The right flank of a benchtop chiller, 1,500 a year, lets out 245 m³/h of warm air from below a deck at z 332 and carries a lifting handle; in mm from the middle of the cabinet's front at the bench (x right, y back, z up) its face lies at x 120.5, with room to x 140. It joins a front frame's back at y 28 (x 109; z 40, 180, 320) and a rear panel's outside at y 580.8 (x 109; z 40, 210, 430), reaches under the floor at z 25 past 28 mm feet at x 99, y 143 and 518, and clears 7.9 mm nuts behind the frame at x 101.5, z 58.5 and 359.5. Above, a cover's skirt ends at z 455.5 and its underside, at z 474.8, has a 6 mm foam seal along x 110; the handle needs 91 x 29 at y 499, z 413 and lifts with 770 N, coolant spills, and no 12 mm finger may enter. The chiller runs on 120 V mains, so the panel is earthed through an M4 stud, pressed into a 4 mm hole at x 109.5, y 540, z 463.8.

Air must get out while fingers and spills stay out, so the panel has 54 louvres that open downwards, in three columns of 18. Each opens about 74 x 5.1 mm, too narrow for a 12 mm finger. The 48 below the deck give 0.0184 m², and the air leaves at 245 / 3,600 / 0.0184 = 3.7 m/s.

DC01 of 1.21 mm stretches well enough for the louvre tool; powder coat protects it. The rest is turret-punched and folded. The coat insulates, so the earth stud is pressed into the bare steel first and its thread is masked.

The handle presses on the upper edge of its opening with 770 / (86 x 1.21) = 7.4 MPa. The 20 mm bottom flange lies under the floor, so it helps to lift the cabinet.

Along the top runs a ledge with an upstand at x 109.5. Spills that creep under the cover's skirt meet this wall, and its top at z 470.8 squeezes the foam from 6 to 4 mm. Notches in the bottom and front flanges pass the feet and nuts.

The part in CadQuery (millimetres):

```python
"""Right panel."""

import math
import cadquery as cq

X, Y, Z = cq.Vector(1, 0, 0), cq.Vector(0, 1, 0), cq.Vector(0, 0, 1)
T = 1.21  # 18 gauge steel; it bends with an inside radius of its thickness
HALF, DEPTH, TOP, FOOT_H = 120.5, 582, 476, 25
FRONT = 28  # depth of bezel and grille; the back of the front frame
COVER_Z, SEAM = 455.5, 0.6
BOTTOM = FOOT_H - T
RETURN = 20
CLEAR, CLINCH = 5, {4: (5.4, 7.9), 5: (6.4, 8.7)}  # clearance hole for M4; shank and body of self-clinching nuts
MESH_Z = 209
STUD_X, STUD_PITCH = 111.5, 150.5
LOUVRE_L, LOUVRE_W, LOUVRE_H = 82, 12.5, 6.35  # flat-sided hoods, as the louvre tool forms them
LOUVRE_PITCH, LOUVRE_COUNT, LOUVRE_AT = (85.5, 15.65), (3, 18), (396, 228.5)
HANDLE_CUT = (91, 29)
HANDLE_AT = (499, 413)
GUTTER, UPSTAND_Y, SEAL = 11, (45, 560), (12, 6)  # under each skirt of the cover: a ledge, its upstand and a foam seal
UPSTAND_TOP = TOP - T - 2 / 3 * SEAL[1]
FOOT_D = 28
FEET = [(99, y) for y in (143, 518)]
CLIP_REACH = 10

SIDE_FRONT = [(109, z) for z in (40, 180, 320)]
SIDE_REAR = [(109, z) for z in (40, 210, 430)]
SIDE_EARTH = (540, UPSTAND_TOP - 7)


def slab(x, y, z):
    """A block between two values on each axis."""
    return (
        cq.Workplane("XY")
        .box(x[1] - x[0], y[1] - y[0], z[1] - z[0], centered=False)
        .translate((x[0], y[0], z[0]))
    )


def pierce(plane, origin, points, d=CLEAR, reach=5):
    return (
        cq.Workplane(plane, origin=origin)
        .pushPoints(points)
        .circle(d / 2)
        .extrude(reach, both=True)
    )


def flange(corner, inward, way, width, height, t=T):
    """A square bend and its leg. corner: the middle of the sharp outside edge."""
    section = cq.Plane(origin=corner, xDir=inward, normal=inward.cross(way))
    outer, inner = (2 * t - r * math.sqrt(0.5) for r in (2 * t, t))
    return (
        cq.Workplane(section)
        .moveTo(0, height)
        .lineTo(0, 2 * t)
        .threePointArc((outer, outer), (2 * t, 0))
        .lineTo(2 * t, t)
        .threePointArc((inner, inner), (t, 2 * t))
        .lineTo(t, height)
        .close()
        .extrude(width / 2, both=True)
    )


def louvre():
    ends = (
        cq.Workplane("XZ")
        .polyline([(-LOUVRE_L / 2, 0), (LOUVRE_L / 2, 0),
                   (LOUVRE_L / 2 - LOUVRE_H, LOUVRE_H), (-LOUVRE_L / 2 + LOUVRE_H, LOUVRE_H)])
        .close()
        .extrude(LOUVRE_W, both=True)
    )
    return (
        cq.Workplane("YZ")
        .polyline([(-LOUVRE_W / 2, 0), (LOUVRE_W / 2, 0), (-LOUVRE_W / 2, LOUVRE_H)])
        .close()
        .extrude(LOUVRE_L / 2, both=True)
        .intersect(ends)
    )


top, x = COVER_Z - SEAM, HALF
(y0, y1), (z0, z1) = (FRONT + 2 * T, DEPTH - 2 * T), (BOTTOM + 2 * T, top - 2 * T)

panel = slab((x - T, x), (y0, y1), (z0, z1))
for y, inward in ((FRONT, Y), (DEPTH, -Y)):
    panel = panel.union(flange((x, y, (z0 + z1) / 2), inward, -X, z1 - z0, RETURN))
panel = (
    panel
    .union(flange((x, (y0 + y1) / 2, BOTTOM), Z, -X, y1 - y0, RETURN))
    .union(flange((x, (y0 + y1) / 2, top), -Z, -X, y1 - y0, GUTTER - 2 * T))
    .union(flange((x - GUTTER, sum(UPSTAND_Y) / 2, top - T), X, Z,
                  UPSTAND_Y[1] - UPSTAND_Y[0], UPSTAND_TOP - top + T))  # keeps spills out
)

for foot_x, y in FEET:  # the bottom flange passes the feet
    panel = panel.cut(slab((0, foot_x + FOOT_D / 2 + 0.5), (y - FOOT_D / 2 - 1, y + FOOT_D / 2 + 1), (BOTTOM, FOOT_H)))
for z in (MESH_Z - STUD_PITCH, MESH_Z + STUD_PITCH):  # the front flange passes the nuts of the catches
    panel = panel.cut(slab((0, STUD_X - CLIP_REACH + 6), (FRONT, FRONT + T), (z - 8, z + 8)))

panel = (
    panel
    .cut(pierce("XZ", (0, FRONT + T, 0), SIDE_FRONT, CLINCH[4][0]))
    .cut(pierce("XZ", (0, DEPTH, 0), SIDE_REAR))
    .cut(pierce("YZ", (HALF - GUTTER, 0, 0), [SIDE_EARTH], 4))
    .cut(cq.Workplane("XY").box(4 * T, *HANDLE_CUT).translate((x, *HANDLE_AT)))
)

hood = louvre().val()
hoods = (
    cq.Workplane("YZ", origin=(x, *LOUVRE_AT))
    .rarray(*LOUVRE_PITCH, *LOUVRE_COUNT)
    .eachpoint(lambda loc: hood.moved(loc), True)
)
panel = panel.union(hoods).cut(hoods.translate((-T, 0, 0)))

result = panel
```
